Fourteen of these seal a glass gripper's pads to the pane, which makes 560 a year plus spares. Datum: the centre of the pad plate's glass-side face.

The plate is a flat aluminium disc, 270 mm in diameter and 10 mm thick. Air is drawn through a port 42 mm across and 62 mm up from the centre. Four bolts end in the plate on a 160 x 52 mm pattern. Neighbouring pads can be set as close as 300 mm apart.

At the alarm point of -0.65 bar each pad must still hold 2.8 kN in shear on clean, dry glass; reckon with a friction of 0.65. The plate must not touch the glass. The seal is changed on site by hand, without glue, and must not drop off an empty pad. Sun, ozone, rain, 0 to 40 °C.

The shear load sets the size. 2.8 kN at a friction of 0.65 and 65 kPa needs a sealed diameter of 291 mm. The closest pads set the other limit, since the slanting lip spreads as it is pressed down to the ribs. A lip that ended 15 mm from the plate's face, 300 mm outside, would just meet its neighbour while free, but would spread by 4 mm all round, to some 308 mm. Pads set 300 mm apart would then overlap by 8 mm, which can lift a lip and let air in. So the lip ends 12 mm from the plate's face, at 288 mm inside and 294 mm outside. It stands 4 mm beyond the ribs. Pressed down to them, its slant of 10 mm across and 9 mm high lies down to 12.5 across and 5 high, so it spreads by 2.5 mm all round: to 299 mm outside, which clears a neighbour at 300 mm, and to 293 mm at the seal, which is still over the 291 mm needed. Free cups stand 6 mm apart at that pitch, so they can't serve as the pads' stop: pushed together until they touch, at 294 mm, they would overlap by 5 mm once pressed. A stop that keeps any two pads at least 300 mm apart is asked of the pad frame's designer. EPDM stands sun and ozone, and the number needed pays for a two-part compression mould.

The rim's bore is 266 mm, so it stretches 1.5 % over the plate and seals on its edge. Eight hooks reach 6 mm behind the plate and keep the cup on without glue. A 10 mm hole meets the port, and a groove 1 mm deep leads the vacuum between rubber and plate. The air then loads the plate itself, and the rubber is only squeezed.

Toward the glass a 3 mm floor carries four rings of ribs, 5 mm high, which keep the plate off the pane and give grip. Two crossing channels, 8 mm wide, let the air out between them. The soft lip stands 4 mm beyond the ribs, so it touches first.

The model, in CadQuery:

```python
"""Suction cup. Stretched over the plate, it seals on the plate's edge and hooks behind it. The vacuum reaches under the plate, so the air holds that itself, and the rubber is only pressed."""

import math
import cadquery as cq

PAD_D, PLATE_D, PLATE_T = 294, 270, 10  # the free lip's outside; pressed down to the ribs, it spreads to 299
SEAL_T, SEAL_RIB, SEAL_LIP = 3, 8, 12
SEAL_RIBS = (25, 50, 100, 122)
SEAL_STRETCH = 4  # the rim's bore is moulded so much under the plate's diameter
SEAL_HOOKS, SEAL_HOOK, SEAL_GROOVE = 8, (6, 28), 1  # hooks behind the plate: number, reach and width; depth of the air groove under it
PAD_BOLTS, PAD_PORT = (160, 52), (42, 62)

SEAL_HOLLOW = [(0, -SEAL_T), (PLATE_D / 2 - 1, -SEAL_T), (PAD_D / 2 - 3, -SEAL_LIP)]

r, lip, back, port = PLATE_D / 2, PAD_D / 2, PLATE_T + SEAL_T, math.hypot(*PAD_PORT)
bore = (PLATE_D - SEAL_STRETCH) / 2

cup = (
    cq.Workplane("XZ")
    .polyline([(0, 0), *SEAL_HOLLOW, (lip, -SEAL_LIP), (lip, 2 - SEAL_LIP), (r + 7, -2), (r + 6, back), (bore, back), (bore, 0)])
    .close()
    .revolve(360, (0, 0, 0), (0, 1, 0))
    .faces(">Z")
    .edges(cq.selectors.RadiusNthSelector(-1))
    .fillet(4)
)

# each hook runs 2 into the rim
hooks = (
    cq.Workplane("XY", origin=(0, 0, PLATE_T))
    .polarArray(bore + 1 - SEAL_HOOK[0] / 2, 0, 360, SEAL_HOOKS)
    .rect(SEAL_HOOK[0] + 2, SEAL_HOOK[1])
    .extrude(SEAL_T)
)

rings = cq.Sketch()
for rib in reversed(SEAL_RIBS):
    rings = rings.circle(rib + 4).circle(rib - 4, mode="s")
rings = rings.rect(PAD_D, 8, mode="s").rect(8, PAD_D, mode="s")
ribs = cq.Workplane("XY", origin=(0, 0, -SEAL_T)).placeSketch(rings).extrude(SEAL_T - SEAL_RIB)

groove = (
    cq.Workplane("XY")
    .circle(math.hypot(*PAD_BOLTS) / 2 + 5)
    .circle(port - 6)
    .extrude(-SEAL_GROOVE)
)
port_hole = cq.Workplane("XY").center(*PAD_PORT).circle(10 / 2).extrude(-SEAL_T)

result = cup.union(hooks).union(ribs).cut(groove).cut(port_hole)
```
